- Connects a servo motor's stator core to the earth track on its circuit board.
- Core: electrical steel, round back of 18.75 mm radius, 16.1 mm long.
- Board: 1 mm thick. Its near face is 4.7 mm behind the core's rear end, which is the datum. A plated 1.2 mm hole waits at 18.95 mm radius.
- Electrical: no steady current, only a fault current until the drive trips. Resistance below 5 milliohms.
- Mechanical: no load in service, but it must hold its place while the board is soldered.
- Surroundings: sealed in moulding compound for life, so no moisture reaches it.
- Quantity: 100,000 a year.

One end has to join bare electrical steel and the other a plated hole. Mild steel welds to the core by laser, where the zinc in brass would boil. The compound keeps moisture out, so DC01 can stay bare, which suits the weld; the tail is soldered with a flux for steel.

It is a flat blank, 0.4 mm thick and 2 mm wide, stamped without a bend. Of the 12 mm below its tail, 4.7 mm bridges to the board and 7.3 mm lies on the core for the weld. On the round back its edges stand off by only 0.03 mm.

The tail is 0.9 mm wide. Its diagonal is just under 1 mm, so it enters the 1.2 mm hole, and it stands 0.4 mm out behind the board for the solder. The shoulders beside it meet the board's face. From the core to the far side of the board the steel adds about 1 milliohm.

The model, in OpenSCAD:

```openscad
/*
Earth link. A flat tab, welded to the core's back; its tail stands in the connection board.

y = 0 is the board's near face, 4.7 mm behind the core's rear end, and y runs rearward; z = 0 is the face on the core's back.
*/

$fn = 96;

LEAD_IN = 0.3;
RING_BOARD_T = 1;
SOLDER_TIP = 0.4;
LINK_T = 0.4;
LINK_W = 2;
LINK_L = 12;
LINK_TAIL_W = 0.9;

// A strip from y = 0 along +y, with its far corners rounded.
module strip(width, length) {
    hull() {
        translate([-width / 2, 0])
            square([width, length - LEAD_IN]);
        for (side = [-1, 1])
            translate([side * (width / 2 - LEAD_IN), length - LEAD_IN])
                circle(r = LEAD_IN);
    }
}

module link() {
    linear_extrude(height = LINK_T)
        union() {
            mirror([0, 1])
                strip(LINK_W, LINK_L);
            strip(LINK_TAIL_W, RING_BOARD_T + SOLDER_TIP);
        }
}

link();
```
